A school robot arm looks along its own gripper through a small camera, and this bracket holds that camera at the wrist. Datum: centre of the wrist fork's web, y up, z forward.
- The bracket lies against the back of the web, which is 20 mm high and 35 mm wide between its bends. Four M2 screws on a 10 mm square already pass forward through the web into the gripper.
- Behind the web the forearm's end swings past at 5.5 mm.
- The camera board is 29 x 28 mm, centred on y = 28, with M2 posts on a 24 mm square standing forward.
- In front, the gripper with its screw heads reaches up to y = 11.6.
- The camera must sit square to the gripper.
- A pupil's knock: 20 N forward at the top edge.
- 3,000 a year.

The web and the camera's posts can share one plane, so the bracket is flat: 1.5 mm 5052-H32, cut by laser.

Its lower end is a tongue 24 mm wide that shares the gripper's four screws. The holes are countersunk from behind. The screws' cones then centre the bracket and hold the camera square, which plain clearance holes would not, and the heads stay flush, clear of the forearm. An 8 mm hole lies between them.

Above the web, four lobes of 3.5 mm radius carry the posts. They blend into the sides with 7 mm radii, which spares the corners a sharp notch.

A 17 mm round window lies behind the camera and makes the weakest section. Near its middle about 7.7 mm of metal is left, and the knock gives 20 N x 14.5 mm / 2.9 mm³ = 100 MPa, below the alloy's yield of at least 160 MPa. At the web's edge the stress is 67 MPa.

The part in build123d (millimetres):

```python
"""Camera bracket. x and y start from the centre of the fork's web; z = 0 is the bracket's back, and its front, z = 1.5, lies against the web."""

from build123d import *

SHEET = 1.5
CENTRE_HOLE = 8  # takes the pilot of the assembly jig
CLEAR = {1.6: 1.8, 2: 2.2, 2.5: 2.7, 3: 3.4, 4: 4.3}
SUNK_HEAD = {2: 3.8, 3: 5.5}  # countersunk heads, 90 degrees
WEB_PITCH = 10  # four screws in a square join brackets web to web
SQUARE = [(sx * WEB_PITCH / 2, sy * WEB_PITCH / 2) for sx in (1, -1) for sy in (1, -1)]
FORK_DEPTH = 20
CAMERA_Y, CAMERA_PITCH = 28, 24
CAMERA_HOLES = [(sx * CAMERA_PITCH / 2, sy * CAMERA_PITCH / 2) for sx in (1, -1) for sy in (1, -1)]
LOBE_R, CAMERA_SIDE, CAMERA_WINDOW = 3.5, 24, 17
STANDING = (Align.CENTER, Align.MIN)


def at(point, axis, x_dir=None):
    return Plane(point, x_dir=x_dir, z_dir=axis).location


def web_holes(screw_hole):
    """The pattern by which brackets are screwed web to web, while the jig's pilot stands in the centre hole"""
    with BuildSketch() as holes:
        Circle(CENTRE_HOLE / 2)
        with Locations(*SQUARE):
            Circle(screw_hole / 2)
    return holes.sketch


lobes = [(x, CAMERA_Y + y) for x, y in CAMERA_HOLES]
low, high = -FORK_DEPTH / 2, CAMERA_Y + CAMERA_SIDE / 2
with BuildPart() as bracket:
    with BuildSketch() as outline:
        with Locations((0, low)):  # the tongue lies inside the wrist fork
            RectangleRounded(CAMERA_SIDE, high - low, 3, align=STANDING)
        with Locations(*lobes):
            Circle(LOBE_R)
        fillet([v for v in outline.vertices() if v.Y > 0 and (abs(abs(v.X) - CAMERA_SIDE / 2) < 0.01 or abs(v.Y - high) < 0.01 and abs(v.X) < CAMERA_SIDE / 2)], 7)
        with Locations((0, CAMERA_Y)):
            Circle(CAMERA_WINDOW / 2, mode=Mode.SUBTRACT)
        with Locations(*lobes):
            Circle(CLEAR[2] / 2, mode=Mode.SUBTRACT)
    extrude(amount=SHEET)
    extrude(web_holes(CLEAR[2]), amount=SHEET, mode=Mode.SUBTRACT)
    with Locations(*[at((x, y, 0), (0, 0, -1)) for x, y in SQUARE]):  # the screws' cones seat the camera square to the gripper frame
        CounterSinkHole(CLEAR[2] / 2, SUNK_HEAD[2] / 2, counter_sink_angle=90)

result = bracket.part
```
